Each of the four supply and load wires of a 63 A isolator ends in one of these connectors, 400,000 a year, which takes copper conductors of 4 to 25 mm², up to 6.5 mm across, under an M6 screw tightened from above to 2.5 N m. It stands on a copper strip 9.5 mm wide and 2 mm thick, held from below by an M4 screw that enters 7.1 mm, and its foot is gripped by a plastic socket of 8.94 x 11.94 mm; measured up from the strip, the conductor comes in through a mouth from 12.5 to 20.5 mm, and a plastic tube presses down at 25 mm. The sealed box hangs outdoors at −25 to +40 °C.

One block can clamp the wire, carry the current down and stand on the strip. It is sawn from brass C360 section, which drills and taps cleanly, and needs no tool of its own.

- **Outside.** 9 x 12 mm is 0.06 mm over the socket, a light press fit. At 25 mm high it meets the tube, which holds it down.
- **Tunnel.** A 7 mm hole takes the 6.5 mm conductor. Its axis is 16 mm up, so its floor is level with the mouth's lower edge at 12.5 mm.
- **Side walls.** 2.5 mm remains on each side. The screw presses with about 2.5 N m / (0.2 × 6 mm) = 2.1 kN, and 2 × 2.5 × 9 = 45 mm² carries that at 46 MPa.
- **Clamp thread.** 5.5 mm of M6 lies above the tunnel.
- **Foot.** The M4 thread is 8.3 mm deep for 7.1 mm of screw. Its drill point ends 1.9 mm below the tunnel, so the floor under the wire stays closed.

CAD program (build123d, mm):

```python
"""Terminal."""

from build123d import *

DRAFT = 0.5
CUT = Mode.SUBTRACT
TERMINAL_TOP = -2
TERMINAL_L = 9
TERMINAL_W = 12
TUNNEL_D, TUNNEL_DROP = 7, 9  # so far below the top; takes a 25 mm2 conductor
CLAMP_D = 6
STRIP_T = 2
STRIP_Z = -34
JOGGLE_H = 5
JOINT_D = 4
JOINT_PITCH = 0.7
JOINT_TAP_L = 8.3
JOINT_DRILL_L = 9.7
TERMINAL_Z = STRIP_Z + JOGGLE_H + STRIP_T
TERMINAL_H = TERMINAL_TOP - TERMINAL_Z
MIDDLE = [(0, 0)]


def drafted(outline, z0, z1, draft=DRAFT, mode=Mode.ADD):
    """Extrudes an outline from z0, where it is widest, to z1."""
    extrude(outline.moved(Pos(Z=z0)), z1 - z0, taper=draft, mode=mode)


def block(length, width, z0, z1, at=MIDDLE, r=0, draft=DRAFT, mode=Mode.ADD):
    """Drafted rectangular pads or pockets."""
    with BuildSketch() as plan, Locations(at):
        RectangleRounded(length, width, r) if r else Rectangle(length, width)
    drafted(plan.sketch, z0, z1, draft, mode)


def boss(d, z0, z1, at=MIDDLE, draft=DRAFT, mode=Mode.ADD):
    """Drafted round bosses or holes."""
    with BuildSketch() as plan, Locations(at):
        Circle(d / 2)
    drafted(plan.sketch, z0, z1, draft, mode)


tunnel_z, core = TERMINAL_H - TUNNEL_DROP, JOINT_D - JOINT_PITCH
with BuildPart() as terminal:
    block(TERMINAL_L, TERMINAL_W, 0, TERMINAL_H, draft=0)
    with Locations((0, 0, tunnel_z)):
        Cylinder(TUNNEL_D / 2, TERMINAL_L, rotation=(0, 90, 0), mode=CUT)
    boss(CLAMP_D, TERMINAL_H, tunnel_z, draft=0, mode=CUT)
    boss(JOINT_D, 0, JOINT_TAP_L, draft=0, mode=CUT)  # the strip is screwed under its foot
    boss(core, 0, JOINT_DRILL_L, draft=0, mode=CUT)
    boss(core, JOINT_DRILL_L, JOINT_DRILL_L + 0.9, draft=59, mode=CUT)

result = terminal.part
```
